Design the spine of a humanoid's trunk. It stands on the waist's cross bar (top face z = 0, four M5 threads at x ±28, y ±20) and carries the shoulder block, whose underside is at z = 140. The block's foot is 66 wide and 84 deep, with M5 screws from above at x ±22, y ±36. It goes on after the spine is screwed down.

A battery cage of flat sheet bolts to the spine's back with four M4 at x ±25, z 37 and 117. The battery in it takes up z 14 to 130, from 13 behind the middle on, and slides in from behind. An electronics tray bolts to its front with six M3 at x ±25, z 57, 77 and 97. The back cover wants two M3 threads at x ±14, z 4, facing rearward 28 behind the middle.

The waist drives can bend it fore and aft, or twist it, with 107 N m at peak. Keep it light. 40 a year.

Battery and electronics want a flat wall between them, and both ends want wide feet, so the spine is an I seen from the side. It is milled from 6061 in four set-ups.

The web is 12 thick and 80 wide. The feet are 8 thick, 56 deep below and 84 deep above, with 7.5 mm radii into the web. A pocket from behind, 36 wide, leaves 3 mm in the middle and solid ribs for the threads at x ±25.

The weakest section is at z = 77, where a 22 mm hole and two threads meet the pocket. Its modulus is about 985 mm³, so 107 N m gives 109 MPa, well under the alloy's yield of about 270.

Twist is the price of a flat web: about 1 degree at the full 107 N m, which I accept for short peaks.

The upper foot has four 10 mm holes over the lower screws, so a straight key reaches them.

The part in build123d (millimetres):

```python
"""Spine. The top of the waist's cross bar, z = 0 in the brief, is at z = 60 here; +y is the back."""

import math
from typing import NamedTuple
from build123d import *

TRUNK_Z = 1158
SHOULDER_Z = 1420
PITCH = {2: 0.4, 2.5: 0.45, 3: 0.5, 4: 0.7, 5: 0.8, 6: 1, 8: 1.25}
CLEARANCE = {2: 2.2, 2.2: 2.6, 2.5: 2.9, 2.9: 3.4, 3: 3.4, 4: 4.5, 5: 5.5, 6: 6.6, 8: 9}
HEAD = {2: 3.8, 2.2: 4.2, 2.5: 4.5, 2.9: 5.5, 3: 5.5, 4: 7, 5: 8.5, 6: 10, 8: 13}
LENGTHS = (4, 5, 6, 8, 10, 12, 14, 16, 20, 22, 25, 30, 35, 40)
TAPPING_LENGTHS = (6.5, 9.5, 13, 16, 19, 25)


def spaced(count, first=0.0):
    return tuple(first + 360 * k / count for k in range(count))


YOKE_W = 56
YOKE_Z = (47, 60)
SPINE_W, SPINE_T, SPINE_TOP, SPINE_FLANGE, SPINE_HOLE, SPINE_HOLE_Z = 80, 12, 200, 8, 22, 137
BLOCK_FOOT = 14.5
BLOCK_FOOT_D = 84
SPINE_POCKET = (36, 84, 182, 7.5)
SHEET_T = 2
X, Y, Z = Vector(1, 0, 0), Vector(0, 1, 0), Vector(0, 0, 1)
CUT = Mode.SUBTRACT


def frame(origin, z, x=None):
    return Plane(origin=origin, x_dir=x if x is not None else (X if abs(z.X) < 0.5 else Y), z_dir=z).location


def polar(radius, angle):
    return radius * math.cos(math.radians(angle)), radius * math.sin(math.radians(angle))


def disc(d, at=(0, 0)):
    with BuildSketch() as sketch:
        with Locations(at):
            Circle(d / 2)
    return sketch.sketch


def outline(*corners):
    """A polygon; a corner's third number is its radius."""
    with BuildSketch() as sketch:
        area = sum(a[0] * b[1] - a[1] * b[0] for a, b in zip(corners, corners[1:] + corners[:1]))
        Polygon(*[c[:2] for c in corners[::1 if area > 0 else -1]], align=None)
        for x, y, radius in (c for c in corners if len(c) > 2 and c[2]):
            fillet(sketch.vertices().sort_by_distance((x, y, 0))[0], radius)
    return sketch.sketch


def panel(u0, u1, v0, v1, radius=0.0):
    return outline((u0, v0, radius), (u1, v0, radius), (u1, v1, radius), (u0, v1, radius))


def strip(width, v0, v1, radius=0.0):
    return panel(-width / 2, width / 2, v0, v1, radius)


def corners_of(face, inside):
    """A face's inside or its outside corners."""
    filled = lambda v: sum(face.is_inside(Vector(v) + Vector(polar(0.05, a))) for a in spaced(24, 4))
    return [v for v in face.vertices() if (filled(v) > 12 if inside else filled(v) < 12)]


def blended(*shapes, radius=8.0):
    """The shapes as one, with the radius of a cutter in every inside corner."""
    with BuildSketch() as sketch:
        for shape in shapes:
            add(shape)
        inside = corners_of(sketch.face(), inside=True)
        if inside:
            fillet(inside, radius)
    return sketch.sketch


def prism(axis, shape, start, end, mode=Mode.ADD):
    """Extrudes a side view (y, z) along x, a front view (x, z) along y, or a plan (x, y) along z."""
    plane, way = {"x": (Plane.YZ, X), "y": (Plane.XZ, Y), "z": (Plane.XY, Z)}[axis]
    return extrude(Pos(way * min(start, end)) * (plane * shape), abs(end - start), dir=way, mode=mode)


def turn(*profile, mode=Mode.ADD):
    """Revolves a profile of (diameter, z) about z."""
    return revolve(Plane.XZ * outline(*[(p[0] / 2, *p[1:]) for p in profile]), Axis.Z, mode=mode)


def rounds(places, *profile, mode=CUT):
    """The same turned feature, a hole unless said otherwise, at each place."""
    with BuildPart() as tool:
        turn(*profile)
    with Locations(*places):
        add(tool.part, mode=mode)


def holes(places, d, z0, z1, mode=CUT):
    rounds(places, (0, z0), (d, z0), (d, z1), (0, z1), mode=mode)


class Bolts(NamedTuple):
    """A group of screws. Each place lies on the face that the thread starts in, with z toward the head."""
    places: list
    m: float
    grip: float  # to the seat of the head, or to the top of a countersunk one
    kind: str = "cap"
    sink: float = 0  # counterbore over that
    bite: float = 1.5  # least thread in use, in diameters

    @property
    def length(self):
        return next(n for n in (TAPPING_LENGTHS if self.kind == "tapping" else LENGTHS) if n >= self.grip + self.bite * self.m - 0.01)

    def moved(self, by):
        return self._replace(places=[by * p for p in self.places])


def clear(bolts):
    """Clearance holes, with their counterbores or countersinks."""
    d, grip, top = CLEARANCE[bolts.m], bolts.grip, bolts.grip + bolts.sink
    if bolts.kind == "flat":
        head = 2.24 * bolts.m
        rounds(bolts.places, (0, -0.5), (d, -0.5), (d, grip - (head - d) / 2), (head + 2 * bolts.sink, top), (0, top))
    elif bolts.sink:
        rounds(bolts.places, (0, -0.5), (d, -0.5), (d, grip), (HEAD[bolts.m] + 0.6, grip), (HEAD[bolts.m] + 0.6, top), (0, top))
    else:
        holes(bolts.places, d, -0.5, top)


def tapped(bolts, through=0.0):
    """Threads, blind with the tap drill running on under them unless a depth right through is given; pilot holes for tapping screws."""
    m, used = bolts.m, bolts.length - bolts.grip
    if bolts.kind == "tapping":
        holes(bolts.places, round(0.78 * m, 1), 0, -used - 1)
    elif through:
        holes(bolts.places, m, 0.2, -through)
    else:
        core, thread = m - PITCH[m], used + 1.5 * PITCH[m]
        drilled = thread + 1.6 * PITCH[m]
        rounds(bolts.places, (0, 0.2), (m, 0.2), (m, -thread), (core, -thread), (core, -drilled), (0, -drilled - 0.3 * core))


def grid(xs, ys, zs, way):
    return [frame((x, y, z), way) for x in xs for y in ys for z in zs]


def posts(spots, y, m=3):
    """Screws that go from outside down a cover's bosses into the skeleton's face at y."""
    return Bolts([frame((x, y, z), Y if y > 0 else -Y) for x, z in spots], m, m + 0.5 if m == 3 else 2, sink=120)


def pair(x, z):
    return [(x, z), (-x, z)]


BLOCK_BASE = TRUNK_Z + SPINE_TOP - SHOULDER_Z
SPINE_BOLTS = Bolts(grid((-28, 28), (-20, 20), [YOKE_Z[1]], Z), 5, SPINE_FLANGE)
BLOCK_BOLTS = Bolts(grid((-22, 22), (-36, 36), [BLOCK_BASE], Z), 5, BLOCK_FOOT)
CAGE_BOLTS = Bolts(grid((-25, 25), [SPINE_T / 2], (SPINE_HOLE_Z - 40, SPINE_HOLE_Z + 40), Y), 4, SHEET_T)
TRAY_BOLTS = Bolts(grid((-25, 25), [-SPINE_T / 2], (SPINE_HOLE_Z - 20, SPINE_HOLE_Z, SPINE_HOLE_Z + 20), -Y), 3, SHEET_T)
LOW_POSTS = posts(pair(14, YOKE_Z[1] + SPINE_FLANGE / 2), YOKE_W / 2)

low, high = YOKE_Z[1], SPINE_TOP
with BuildPart() as spine:
    prism("x", blended(strip(YOKE_W, low, low + SPINE_FLANGE), strip(SPINE_T, low, high), strip(BLOCK_FOOT_D, high - SPINE_FLANGE, high), radius=7.5), -SPINE_W / 2, SPINE_W / 2)
    prism("y", disc(SPINE_HOLE, (0, SPINE_HOLE_Z)), -SPINE_T, SPINE_T, CUT)
    prism("y", strip(*SPINE_POCKET), 3 - SPINE_T / 2, SPINE_T / 2, CUT)
    clear(SPINE_BOLTS)
    holes(SPINE_BOLTS.places, 10, high - low - SPINE_FLANGE, high - low)  # lets the driver through to them
    tapped(BLOCK_BOLTS.moved(Pos(0, 0, SHOULDER_Z - TRUNK_Z)), SPINE_FLANGE)
    tapped(CAGE_BOLTS, SPINE_T)
    tapped(TRAY_BOLTS, SPINE_T)
    tapped(LOW_POSTS)

result = spine.part
```
